The forearm joins a robot's roll drive to its wrist, and two concentric drive shafts run through it. Lengths are from its rear joint face, along the roll axis.

- Rear: a flange with an 82 mm pilot, 4 mm high, and eight M10 threads on a 134 mm circle, 14° to each side of the four diagonals. They can only be reached from the front.
- Front, at 670 mm: the wrist's 116 mm flange. A 70 mm spigot enters by 5 mm, and eight M8 screws on a 96 mm circle, the first at 22.5°, enter by 14 mm.
- Inside: a 47 mm bearing must pass from end to end.
- Top: a gauge's 4 mm pin finds the roll's zero in a hole 5 mm deep, 7 mm from the rear.
- Underside: two flat pads for the user's brackets, 61 mm below the axis, at 548 and 656 mm.
- Load: wrist of 23 kg at 845 mm and payload of 50 kg at up to 1,270 mm, doubled when starting; 706 N m of twist.
- Every kilogram loads the axes behind it.
- Quantity: 600 a year, in dusty booths.

Weight and a closed hollow shape point to A356, sand cast lying down round one core. At 600 a year a pattern and a core box are enough tooling.

The middle is a tube of 104 mm outside and 88 mm inside. Where it becomes plain, about 260 mm from the rear, the doubled load bends it with 1,250 N m. With a section modulus of 53,800 mm³ that is 23 MPa, so the 8 mm wall is there for stiffness and sound casting.

The root swells to 162 mm to take the M10 screws, which pass through 82 mm of metal. Their heads sit in four pockets milled on the diagonals, and four ribs between the pockets lead the load into the tube. Toward the front the core narrows to 62 mm, because an 88 mm hole would leave no metal inside the M8 threads. Both ends are bored for their pilots, 5 mm deep.

CAD program (FreeCAD, mm):

```python
"""Forearm, along x: its rear joint face lies on x = 180, its front one on x = 850. z is up."""

import math
import FreeCAD as App
import Part
from FreeCAD import Vector

LEAD = 0.5
PITCH = {3: 0.5, 4: 0.7, 5: 0.8, 6: 1, 8: 1.25, 10: 1.5, 12: 1.75, 16: 2, 20: 2.5}
CLEARANCE = {3: 3.4, 4: 4.5, 5: 5.5, 6: 6.6, 8: 9, 10: 11, 12: 13.5, 16: 18, 20: 22}
X_DIR = Vector(1, 0, 0)


def polar(r, angle, centre=(0, 0)):
    return centre[0] + r * math.cos(math.radians(angle)), centre[1] + r * math.sin(math.radians(angle))


def circle_of(d, count, start=0, centre=(0, 0)):
    return [polar(d / 2, start + 360 * k / count, centre) for k in range(count)]


TUBE_START, ROOT_END, TUBE_END, ROOT_D, ROOT_PILOT, FOREARM_D = 180, 262, 850, 162, 82, 104
FOREARM_PADS, FOREARM_PAD_Z = (728, TUBE_END - 14), -61  # for the user's brackets
FOREARM_BOLTS = [polar(67, q + a) for q in (45, 135, 225, 315) for a in (-14, 14)]
NECK_FLANGE = 116
NECK_BOLTS = circle_of(96, 8, 22.5)
CARTRIDGE_RIM = 70


def outline(corners, r=0, inset=0):
    """A polygon with rounded corners, moved inwards by inset; a third number is that corner's own radius."""
    if sum(a[0] * b[1] - a[1] * b[0] for a, b in zip(corners, corners[1:] + corners[:1])) < 0:
        corners = corners[::-1]
    points = [Vector(c[0], c[1], 0) for c in corners]
    bends = []
    for k, c in enumerate(corners):
        back = (points[k] - points[k - 1]).normalize()
        on = (points[(k + 1) % len(points)] - points[k]).normalize()
        n1, n2 = Vector(-back.y, back.x, 0), Vector(-on.y, on.x, 0)
        p = points[k] + (n1 + n2) * (inset / (1 + n1.dot(n2)))
        radius = c[2] if len(c) > 2 else r
        if not radius:
            bends.append((p,))
            continue
        turn = math.atan2(back.cross(on).z, back.dot(on))
        side = math.copysign(1, turn)
        radius -= side * inset
        reach = radius * math.tan(abs(turn) / 2)
        start, end = p - back * reach, p + on * reach
        centre = start + n1 * (side * radius)
        bends.append((start, centre + (p - centre).normalize() * radius, end))
    edges = []
    for k, bend in enumerate(bends):
        edges.append(Part.LineSegment(bends[k - 1][-1], bend[0]).toShape())
        if len(bend) == 3:
            edges.append(Part.Arc(*bend).toShape())
    return Part.Wire(edges)


def both_sides(half):
    """Corners, and their mirror images across the first axis."""
    return [*half, *[(c[0], -c[1], *c[2:]) for c in half[::-1]]]


def tapered(corners, start, end, draft, r=0):
    """A prism along z that narrows towards its end."""
    inset = abs(end - start) * math.tan(math.radians(draft))
    near = outline(corners, r).translated(Vector(0, 0, start))
    far = outline(corners, r, inset).translated(Vector(0, 0, end))
    return Part.makeLoft([near, far], True, True)


def spun(profile):
    """Revolves a profile of (diameter, height) or (diameter, height, radius) about x."""
    corners = [(c[1], c[0] / 2, *c[2:]) for c in profile]
    return Part.Face(outline(corners)).revolve(Vector(0, 0, 0), X_DIR, 360)


def drilled(start, end, points, d):
    """Holes along x."""
    return [Part.makeCylinder(d / 2, end - start, Vector(start, y, z), X_DIR) for y, z in points]


def core_drill(m, pitch):
    return round(m - pitch + 0.01, 1)


def threaded(at, points, m, depth):
    """Tapped holes; a blind one is drilled two pitches deeper."""
    pitch = PITCH[m]
    return drilled(at - depth, at, points, m) + drilled(at - depth - 2 * pitch, at, points, core_drill(m, pitch))


def slotted(floor, top, width, x, reach):
    """A slot with round ends, square to z."""
    r = width / 2
    a, b = Vector(x + r, -reach, floor), Vector(x + r, reach, floor)
    c, d = Vector(x - r, reach, floor), Vector(x - r, -reach, floor)
    slot = Part.Wire([
        Part.LineSegment(a, b).toShape(),
        Part.Arc(b, Vector(x, reach + r, floor), c).toShape(),
        Part.LineSegment(c, d).toShape(),
        Part.Arc(d, Vector(x, -reach - r, floor), a).toShape(),
    ])
    return Part.Face(slot).extrude(Vector(0, 0, top - floor))


def forearm_outside():
    arm = spun([(0, TUBE_START), (ROOT_D + 6, TUBE_START), (ROOT_D + 6, TUBE_START + 14, 3), (ROOT_D, TUBE_START + 18), (ROOT_D - 2, ROOT_END + 2), (FOREARM_D + 4, ROOT_END + 3),
                (FOREARM_D, 480), (FOREARM_D, TUBE_END - 50, 40), (NECK_FLANGE, TUBE_END - 26, 10), (NECK_FLANGE, TUBE_END), (0, TUBE_END)])

    # ribs between the bolts' pockets
    fin = tapered(both_sides([(ROOT_END - 20, 78), (ROOT_END + 22, 78, 40), (ROOT_END + 110, 56, 200), (520, 46)]), 0, 19, 10)
    sections = []
    for x, h in ((ROOT_END - 20, 78), (ROOT_END + 22, 78), (ROOT_END + 110, 57), (520, 46)):
        section = outline([(-24, 30, 0), (24, 30, 0), (17, h), (-17, h)], 8)
        section.Placement = App.Placement(Vector(x, 0, 0), App.Rotation(Vector(1, 1, 1), 120))
        sections.append(section)
    rib = Part.makeLoft(sections, True, True)
    for shape in (fin, rib):
        for angle in (0, 180):
            arm = arm.fuse(shape.rotated(Vector(0, 0, 0), X_DIR, angle)).removeSplitter()

    for x in FOREARM_PADS:
        pad = tapered([(x - 10, -30), (x + 10, -30), (x + 10, 30), (x - 10, 30)], -20, FOREARM_PAD_Z, 2, 5)
        pad = pad.makeFillet(2, [e for e in pad.Edges if e.CenterOfMass.z < FOREARM_PAD_Z + 0.01])
        arm = arm.fuse(pad).removeSplitter()
    return arm


def forearm_room():
    return spun([(0, TUBE_START - 52), (76, TUBE_START - 50), (76, TUBE_START + 10), (88, TUBE_START + 24), (88, TUBE_END - 56), (62, TUBE_END - 28), (62, TUBE_END + 50), (0, TUBE_END + 52)])


cutters = [
    forearm_room(),
    spun([(0, TUBE_START + 5), (ROOT_PILOT, TUBE_START + 5), (ROOT_PILOT, TUBE_START + LEAD), (ROOT_PILOT + 2 * LEAD, TUBE_START), (0, TUBE_START)]),
    spun([(0, TUBE_END - 5), (CARTRIDGE_RIM, TUBE_END - 5), (CARTRIDGE_RIM, TUBE_END - LEAD), (CARTRIDGE_RIM + 2 * LEAD, TUBE_END), (0, TUBE_END)]),
]
cutters += drilled(TUBE_START, ROOT_END + 3, FOREARM_BOLTS, CLEARANCE[10])
cutters += threaded(TUBE_END, NECK_BOLTS, 8, math.ceil(30 - 16 + 1.5 * PITCH[8]))

# gauge hole
cutters.append(Part.makeCylinder(2, 5, Vector(TUBE_START + 7, 0, ROOT_D / 2 + 3 - 5)))

# seats of the screws' heads
seat = slotted(82 - 26, 82 + 1, 17, ROOT_END + 8.5, 24.5)
cutters += [seat.rotated(Vector(0, 0, 0), X_DIR, angle) for angle in (45, 135, 225, 315)]

arm = forearm_outside()
for cutter in cutters:
    arm = arm.cut(cutter)

result = arm.removeSplitter()
Part.show(result)
```
